Middle reduction of a small toy gearbox: it takes the drive from one pinion and hands it to a slower gear, on a fixed pin.

Positions along the pin are from the back of a neighbouring disc, x = 0 (mm). All teeth are module 0.4, 20 degrees.
- Pin: 1.5 across, stands still.
- Driver: 9 teeth, shift +0.35, axis 7.0 away, teeth from x 0 to 3.5.
- Driven gear: 33 teeth, shift −0.35, axis 8.4 away, teeth from x 2.26 to 3.56, tip radius 6.9.
- The disc is on the driver's axis, radius 5.8, and lies at x < 0.
- Fixed end stops: x 0.36 and x 3.96.
- Input torque up to 0.7 N mm; output speed of this part 745 rpm.
- Greased, indoors, 300,000 a year.

The centre distances give the teeth: 26 to mesh with the driver's 9, and 9 to drive the 33. I make both rings one acetal moulding, which runs on the steel pin without a bush. The bore is 1.58 mm, for 0.08 mm of play.

The large ring overlaps both the disc and the driven gear in side view, so it must pass between them. That leaves it 1.3 mm of width, from x 0.46 to 1.76, with about 0.5 mm free on each side. The small ring runs on to x 3.86, 0.1 mm from its stop.

The small teeth carry the most: 0.7 × 26/9 = 2.0 N mm, or 1.1 N at 1.8 mm radius. A profile shift of +0.35 thickens their roots.

Both rings and the bore are formed in one half of the mould, so that they are concentric. The gate lies in a 0.5 mm deep pocket in the web, where its stub can't rub on the disc, which passes 0.46 mm away.

CAD program (CadQuery, mm):

```python
"""Second gear. Its pin lies along z: the brief's x = 0 is at z = -3.54, and x runs toward -z."""

import math
import cadquery as cq

DRAFT = 0.6  # degrees, on the deeper walls along a mould's pull
SLOPE = math.tan(math.radians(DRAFT))
LEAD = 0.3  # lead-in chamfers
SHAFT_D = 1.5
SHAFT_PLAY = 0.08
MODULE, PRESSURE_ANGLE, BACKLASH = 0.4, 20, 0.08
PINION = 9
SECOND = 26
SHIFT = 0.35  # on the pinions, and taken off the gears
SECOND_X, THIRD_X = (-5.3, -4), (-7.1, -5.8)  # faces of the two spur gears
SECOND_GATE = (3.1, 0.9)
GATE_SINK = 0.5  # the pockets that take their stubs
SECOND_ENDS = (THIRD_X[0] - 0.3, SECOND_X[1])


def teeth_between(teeth, shift, z0, z1):
    """Involute teeth, the first on +x."""
    alpha = math.radians(PRESSURE_ANGLE)
    pitch = MODULE * teeth / 2
    base, root, tip = pitch * math.cos(alpha), pitch + MODULE * (shift - 1.25), pitch + MODULE * (min(shift, 0.2) + 1)
    half = (MODULE * (math.pi / 2 + 2 * shift * math.tan(alpha)) - BACKLASH / 2) / (2 * pitch) + math.tan(alpha) - alpha

    def flank(r, tooth, side):
        roll = math.acos(min(base / r, 1))
        turn = 2 * math.pi * tooth / teeth + side * (half - math.tan(roll) + roll)
        return r * math.cos(turn), r * math.sin(turn)

    start = max(base, root)
    middle = (start + tip) / 2
    outline = cq.Workplane("XY", origin=(0, 0, z0)).moveTo(*flank(root, 0, -1))
    for k in range(teeth):
        if k > 0:
            outline = outline.lineTo(*flank(root, k, -1))
        if root < start:
            outline = outline.lineTo(*flank(start, k, -1))
        outline = (
            outline.threePointArc(flank(middle, k, -1), flank(tip, k, -1))
            .lineTo(*flank(tip, k, 1))
            .threePointArc(flank(middle, k, 1), flank(start, k, 1))
        )
        if root < start:
            outline = outline.lineTo(*flank(root, k, 1))
    return outline.close().extrude(z1 - z0)


def gate_pocket(gate, face):
    """It is sunk into the face at z = face, so that the gate's stub touches nothing."""
    r, d = gate
    return cq.Workplane(
        obj=cq.Solid.makeCone(d, d - GATE_SINK * SLOPE, GATE_SINK, cq.Vector(r, 0, face), cq.Vector(0, 0, -1))
    )


bore_d = SHAFT_D + SHAFT_PLAY

gear = teeth_between(SECOND, -SHIFT, *SECOND_X).union(
    teeth_between(PINION, SHIFT, SECOND_ENDS[0], SECOND_X[0])
)

# A bore right through, with its lead-in at the gear's face
gear = (
    gear.faces(">Z")
    .workplane(origin=(0, 0, SECOND_X[1]))
    .cskHole(bore_d, bore_d + LEAD, 90)
)

result = gear.cut(gate_pocket(SECOND_GATE, SECOND_X[1]))
```
